The focus yoke of a binocular pushes two rods, 14.85 mm to either side of its drive screw. If it skews, one eye goes out of focus. This part keeps it square: the two ends may differ by 0.05 mm at most. Each rod moves one objective, which is set to infinity on the assembled instrument; that takes up a fixed skew.

All distances run forward from the yoke's front face, with the focus at infinity. The yoke is steel, 1.5 mm thick, with an M2.5 x 0.35 hole, lightly countersunk in front. It moves 0.9 mm back and 2.1 mm forward. Three walls of the plastic frame, reamed in line to 4.00 mm, stand at 2.1 to 4.7, 12.7 to 15.3 and 28.8 to 31.4 mm. The cover closes the space at 33.3 mm.

The part goes in from the front, through the walls, once the yoke is in place. Each rod's spring pushes with 5 to 8 N, and seal drag may differ by a newton or so between them. We build 50,000 instruments a year.

Squareness depends on a close fit over a long base. I make a plain pin, 3.97 mm in diameter and 31 mm long, in 304 stainless steel. With the yoke fully back, its tip is still 1.3 mm inside the front wall, so the base is 28 mm. The play of 0.03 mm then lets the yoke's ends differ by 0.03 × 29.7 / 28 = 0.03 mm. Fully forward, the tip stops 0.2 mm short of the cover.

A 2 mm stud with the M2.5 x 0.35 thread screws into the yoke. The step from stud to shank seats on the yoke's face, and that sets the pin square to it, though not perfectly: 0.01 mm of error across the step skews the yoke's ends by 0.01 × 29.7 / 3.97 = 0.075 mm. This part is fixed, and is taken up when the objectives are set to infinity. The play remains, 0.03 mm either way, and seal drag can swing it over when the wheel turns back. So the objectives must be set midway between their readings for the two ways of turning. A slot in the far end, 0.7 mm wide and deep, takes a screwdriver through the front wall.

The pin is turned on an automatic lathe from bar that is ground centreless, which gives the fit cheaply at this number. Stud and step are turned in one chucking, so that the step is flat and square to the shank; then the thread is rolled and the slot milled. I don't extrude the stud on a heading machine: a blank of about 2.3 mm for the thread would take 1 − (2.3 / 3.97)² = 66% off the section, which is hard on 304, and would leave a cone where the flat step must be.

CAD program (OpenSCAD, mm):

```openscad
// Guide pin. Goes in through the frame's reamed cross walls, and is screwed tight against the yoke.
//
// X runs forward; the yoke's front face, from which the brief measures, is at X = 62.

$fn = 96;

LARGE_BORE = 4;
REAMED = 0.03;
SLOT = 0.7;  // for a screwdriver, as deep as wide
YOKE_X = 60.5;
YOKE_T = 1.5;
YOKE_END = YOKE_X + YOKE_T;
GUIDE_END = 93;
STUD_D = 2.5;
STUD_L = 2;

eps = 0.01;

difference() {
    union() {
        translate([YOKE_END, 0, 0])
            rotate([0, 90, 0])
                cylinder(d = LARGE_BORE - REAMED, h = GUIDE_END - YOKE_END);
        translate([YOKE_END - STUD_L, 0, 0])
            rotate([0, 90, 0])
                cylinder(d = STUD_D, h = STUD_L + eps);
    }
    translate([GUIDE_END, 0, 0])
        cube([2 * SLOT, LARGE_BORE + 1, SLOT], center = true);
}
```
